Eighteen upright copper leads run from a transformer's coils to a tap switch above, and must be held apart behind a steel beam. The beam is a channel, open to the rear; its flanges are 130 mm apart inside and reach 53 mm back from its web. Measured from the web's rear face, the leads' centres lie 76.5 mm back. Along the beam they form three groups of six about x = -200, 0 and 200 mm, with 26.2 mm between leads in a group. Each paper-wrapped lead needs a 19 mm opening. Its upper end is already crimped into the switch; all eighteen are threaded in from above as the switch is lowered, and their lower ends are connected afterwards. Two M8 studs stand out 106.5 mm from the web at x = ±100, midway between the flanges. A lead carries 375 A, and in a short circuit about 15 kA peak, opposite to its neighbour's. Oil to 95 °C, under 100 V between leads, 300 pieces a year.

Opposed currents push neighbouring leads apart with 2 x 10⁻⁷ x 15,000² / 0.0262 = 1.7 kN per metre. Each lead therefore has a closed hole of 19 mm, which holds it on every side. Since the leads' lower ends are still free when they are threaded in, closed holes can be used, but all eighteen leads must be guided into them as the switch comes down.

Dried beech insulates under oil and is easily bored. One bar of 580 x 92.5 x 30 mm reaches from the beam to beyond the row, and serves all three phases. It leaves 7.2 mm of wood between holes, 6.5 mm behind them and 15 mm at each end.

Two 9 mm holes for the studs run through the 92.5 mm depth, in the gaps between the groups, so they cut into no lead's hole. The bar is sawn to size. The leads' holes are bored with it lying flat, the studs' holes with it on edge.

The part in FreeCAD (millimetres):

```python
"""Lead comb. Spaces the eighteen tap leads behind the rear beam."""

from math import radians
import FreeCAD as App
import Part
from FreeCAD import Vector

PACKETS = [(140, 52), (120, 90), (94, 116), (60, 137)]  # the transformer core's steel strips, width and stack depth; the deepest stack sets the beam's place
STACK = PACKETS[-1][1]
LINER_T = 2
BEAM_T = 5
BEAM_Y = STACK / 2 + LINER_T
LEAD_T = 8
RISER_Y = -150
CLEAT_H, CLEAT_CAP_T = 30, 10
CLEAT_SEAT_Y = LEAD_T + CLEAT_CAP_T - RISER_Y
COMB_L, COMB_STUDS, COMB_HOLE = 580, (-100, 100), 19
TAP_LEAD_Y = 152
TAP_STEP, TAP_CONTACTS = 80, 6
GEAR_MODULE = 1.5
PINION_TEETH = 25
PINION_R = GEAR_MODULE * PINION_TEETH / 2
PHASE_X = (-200, 0, 200)
CONTACT_PITCH = PINION_R * radians(TAP_STEP)
CONTACT_ROW = [(k - (TAP_CONTACTS - 1) / 2) * CONTACT_PITCH for k in range(TAP_CONTACTS)]
CLEAR = {4: 4.5, 5: 5.5, 6: 6.6, 8: 9, 10: 11, 12: 13.5, 20: 21}
CONTACTS = [(phase + x, TAP_LEAD_Y) for phase in PHASE_X for x in CONTACT_ROW]
COMB_HOLES = [(x, y - BEAM_Y - BEAM_T) for x, y in CONTACTS]


def pegs(d, start, end, at=((0, 0),), axis="Z"):
    """Cylinders from start to end along an axis; at gives the other two coordinates in the order x, y, z."""
    direction = {"X": Vector(1, 0, 0), "Y": Vector(0, 1, 0), "Z": Vector(0, 0, 1)}[axis]
    bases = [{"X": Vector(start, u, v), "Y": Vector(u, start, v), "Z": Vector(u, v, start)}[axis] for u, v in at]
    return [Part.makeCylinder(d / 2, end - start, base, direction) for base in bases]


deep = CLEAT_SEAT_Y - BEAM_Y - BEAM_T
part = Part.makeBox(COMB_L, deep, CLEAT_H, Vector(-COMB_L / 2, 0, -CLEAT_H / 2))
part = part.cut(pegs(COMB_HOLE, -CLEAT_H / 2, CLEAT_H / 2, COMB_HOLES))
part = part.cut(pegs(CLEAR[8], 0, deep, [(x, 0) for x in COMB_STUDS], "Y"))

result = part
Part.show(result)
```
